- Carries 6 A from a charging station's sprung finger into a mower. 40,000 a year, two in each mower.
- Datum: the centre of an M3 screw in a flat plastic floor, mm. The screw clamps the part and leads the current on through the floor.
- A plastic tongue rises from the floor, its face 10 from the screw. It is 22.5 high, leans away by 1°, and fills the width of a cup, whose walls stand 24.7 apart at the floor and rise to 23.5.
- The station's finger slides down along this tongue and presses toward it. It must find metal with its outer face 9.3 from the screw, up to at least 18 high.
- On the other side, the next screw's head begins 11 from the datum.
- Open to rain and wet grass; docked several times a day.

The part is a bent strip: a foot under the screw, a leg in front of the tongue and a fold over the tongue's tip. It is stamped from 0.6 mm phosphor bronze strip in a progressive die, which suits 40,000 a year, and nickel plated against the wet.

The leg is 18 mm wide and folds over the tongue's tip, so that the finger meets a round bend. A square end below the tip, 21 mm high, would stand 1.1 mm proud of the leaning tongue, with a gap of 0.5 mm behind it, and the finger could catch on it on its way down and crumple the leg. The fold has 1 mm inside radius, and its end is 13 mm from the screw. Its top is 23.4 mm high, just under the cup's rim, which leaves 0.3 mm between the fold and the tongue's tip. The leg's back stands 0.1 mm from the tongue at the root. The finger presses it against the plastic, so the strip needn't be stiff enough to take that force alone.

The foot runs 6 mm past the screw, clear of the next screw's head. The bend at the foot has 1.5 mm inside radius, 2.5 times the thickness, and the fold's 1 mm is 1.7 times. The strip is half-hard, so the bronze doesn't crack at either. At the 3.4 mm hole the section is 14.6 x 0.6 = 8.8 mm², which carries 6 A at 0.7 A/mm².

The model, in FreeCAD:

```python
"""Charging contact. A bent strip: its foot lies on z = 0, its leg stands beside the tongue and folds over the tongue's tip."""

import math
import FreeCAD as App
import Part
from FreeCAD import Vector

CONTACT_SCREW_Y = 17
CONTACT_T = 0.6
CONTACT_WIDTH = 18
CONTACT_LEG_Y, CONTACT_LEG, CONTACT_FOOT, CONTACT_BEND_R = 7.1, 23.4, 6, 1.5
CONTACT_FOLD_Y, CONTACT_FOLD_R = 4, 1  # the fold over the tongue's tip: its end and its inside radius


def spot(x, z):
    """A point of the profile, on the strip's side at low Y."""
    return Vector(x, -CONTACT_WIDTH / 2, z)


def line(a, b):
    return Part.LineSegment(spot(*a), spot(*b)).toShape()


def arc(centre, radius, start, end):
    """An arc about centre (x, z), between two angles in degrees from +X toward +Z."""
    angles = [math.radians(a) for a in (start, (start + end) / 2, end)]
    return Part.Arc(*[spot(centre[0] + radius * math.cos(a), centre[1] + radius * math.sin(a)) for a in angles]).toShape()


def bore(d, z0, z1, at=(0, 0)):
    return Part.makeCylinder(d / 2, z1 - z0, Vector(at[0], at[1], z0))


t, r, top, fold_r = CONTACT_T, CONTACT_BEND_R, CONTACT_LEG, CONTACT_FOLD_R
x0, x1, end = CONTACT_LEG_Y - CONTACT_SCREW_Y, CONTACT_FOOT, CONTACT_FOLD_Y - CONTACT_SCREW_Y
bend = (x0 + t + r, t + r)  # centre of the bend between foot and leg
fold = (x0 - fold_r, top - t - fold_r)  # centre of the fold at the tip

profile = Part.Wire([
    line((x1, 0), (x1, t)),
    line((x1, t), (bend[0], t)),
    arc(bend, r, 270, 180),
    line((x0 + t, bend[1]), (x0 + t, fold[1])),
    arc(fold, fold_r + t, 0, 90),
    line((fold[0], top), (end, top)),
    line((end, top), (end, top - t)),
    line((end, top - t), (fold[0], top - t)),
    arc(fold, fold_r, 90, 0),
    line((x0, fold[1]), (x0, bend[1])),
    arc(bend, r + t, 180, 270),
    line((bend[0], 0), (x1, 0)),
])
part = Part.Face(profile).extrude(Vector(0, CONTACT_WIDTH, 0))
part = part.cut(bore(3.4, -1, 2))

result = part
Part.show(result)
```
